Two gripper jaws slide apart and together along this part, which turns with the head. Heights are in mm ahead of the head's front face; lengths run from the turning axis.

- The head has M2.5 threads on 37 x 20, the 37 along the slide, and two 3 mm dowels 19 apart across it, standing 4 proud.
- Each jaw's slider is 11 wide and 20 long, and occupies heights 4.5 to 11.5. It runs on two rows of 2.5 mm balls, 11.2 apart, at height 7.
- Each jaw travels 7; with its end screws it reaches 30.8 from the axis when open.
- A lever 4 thick drives each jaw from behind. Its tip, 4.96 across, moves between 10.75 and 17.75 from the axis.
- Each jaw brings 2.8 N m of tipping and up to 150 N of pull; an end ball presses with 80 N.
- Everything must turn within a 75 circle. Air is dry, and grease must reach the balls.
- 500 a year.

Small balls under 80 N would dent soft steel, so the rail is 420 stainless, milled soft and hardened to 55 HRC. Hardening moves it, so the seat and dowel holes are ground next, and both grooves after that, in one clamping located on them.

The grooves are gothic arches of 1.3 mm radius. Each ball bears on both flanks at 45 degrees, so one pair of rows takes pull, push and tipping.

The rail is 62 mm long, which just covers the open jaws' end screws. With 26 mm of width its corners turn in a 67 mm circle. At 9.5 mm thick, with a channel 5.2 mm deep, it keeps a 4.3 mm floor.

Two windows, 13.4 x 5 mm, clear the lever tips by 0.7 mm at each end of their travel, and the tips' edges by 0.2 mm at the windows' rounded corners. Grease reaches the grooves through the windows. The thinnest place is the 0.6 mm between a screw head's recess and the rail's long side.

The part in build123d (millimetres):

```python
"""Guide rail. Z = 0 is its front face and Z runs back to the head, so a height in the brief is 9.5 - Z."""

from math import cos, radians, sin, tan
from build123d import *

CLEAR = {1.6: 1.8, 2.5: 2.7, 3: 3.4}
DRILL_POINT = 140
REAM_RUNOUT = 0.6
MOUTH = 0.2
LEAD_IN = 0.5
DOWEL = (3, 8)
DOWEL_SLIP = 3.03
DOWEL_DEPTH = DOWEL[1] / 2
SLOT_R = 1.6
PIVOT_X = 14.25
RAIL_L, RAIL_W, RAIL_T = 62, 26, 9.5
TRACK_W, TRACK_DEPTH = 11.4, 5.2
RAIL_SCREW_PITCH = (37, 20)
RAIL_HEAD_BORE = 4.8
RAIL_HEAD_DEPTH = 2.6
RAIL_DOWEL_PITCH, RAIL_WINDOW = 19, (13.4, 5)
BALL_D = 2.5
BALL_Y = 5.6
BALL_DEPTH = 2.5
RACE_R, CONTACT_ANGLE, PRELOAD = 1.3, 45, 0.002  # gothic arch; each ball is squeezed by PRELOAD at its four contacts


def turned(*points):
    """A solid of revolution about Z, from (diameter, z) corners."""
    with BuildPart() as part:
        with BuildSketch(Plane.XZ):
            Polygon(*[(d / 2, z) for d, z in points], align=None)
        revolve(axis=Axis.Z)
    return part.part


def drill_tip(d):
    return d / 2 / tan(radians(DRILL_POINT / 2))


def ream_drill(d):
    return round(d - 0.2, 1)


def blind_hole(d, depth, core, core_depth):
    return turned((0, 0), (d + 2 * MOUTH, 0), (d, -MOUTH), (d, -depth), (core, -depth), (core, -core_depth), (0, -core_depth - drill_tip(core)))


def reamed(d, depth):
    return blind_hole(d, depth, ream_drill(d), depth + REAM_RUNOUT)


def rim_at(part, z):
    """The outer edges of the flat faces at that station."""
    return [e for f in part.faces().filter_by(Plane.XY) if abs(f.center().Z - z) < 0.001 for e in f.outer_wire().edges()]


def race_centres(side, way, z):
    """Y and Z of the centres of a groove's two arcs. The groove lies beside the row on that side; its root points along way."""
    offset = RACE_R - BALL_D / 2 + PRELOAD
    return [(side * BALL_Y - way * offset * cos(radians(CONTACT_ANGLE)), z + flank * offset * sin(radians(CONTACT_ANGLE))) for flank in (-1, 1)]


def race(side, way, z):
    """A gothic arch: each ball bears on both its flanks."""
    with BuildSketch(Plane.YZ) as sketch:
        for centre, mode in zip(race_centres(side, way, z), (Mode.ADD, Mode.INTERSECT)):
            with Locations(centre):
                Circle(RACE_R, mode=mode)
    return sketch.sketch


with BuildPart() as part:
    Box(RAIL_L, RAIL_W, RAIL_T, align=(Align.CENTER, Align.CENTER, Align.MIN))
    chamfer(part.edges().filter_by(Axis.Z), LEAD_IN)
    chamfer(rim_at(part, 0) + rim_at(part, RAIL_T), MOUTH)
    Box(RAIL_L, TRACK_W, 2 * TRACK_DEPTH, mode=Mode.SUBTRACT)
    for side in (-1, 1):
        extrude(race(side, side, BALL_DEPTH), RAIL_L, both=True, mode=Mode.SUBTRACT)
    with BuildSketch():
        with GridLocations(2 * PIVOT_X, 0, 2, 1):
            RectangleRounded(*RAIL_WINDOW, SLOT_R)
    extrude(amount=RAIL_T, mode=Mode.SUBTRACT)
    with Locations(Rot(180, 0, 0)), GridLocations(*RAIL_SCREW_PITCH, 2, 2):
        CounterBoreHole(CLEAR[2.5] / 2, RAIL_HEAD_BORE / 2, RAIL_HEAD_DEPTH)
    with Locations((0, 0, RAIL_T)), GridLocations(0, RAIL_DOWEL_PITCH, 1, 2):
        add(reamed(DOWEL_SLIP, DOWEL_DEPTH + LEAD_IN), mode=Mode.SUBTRACT)

result = part.part
```
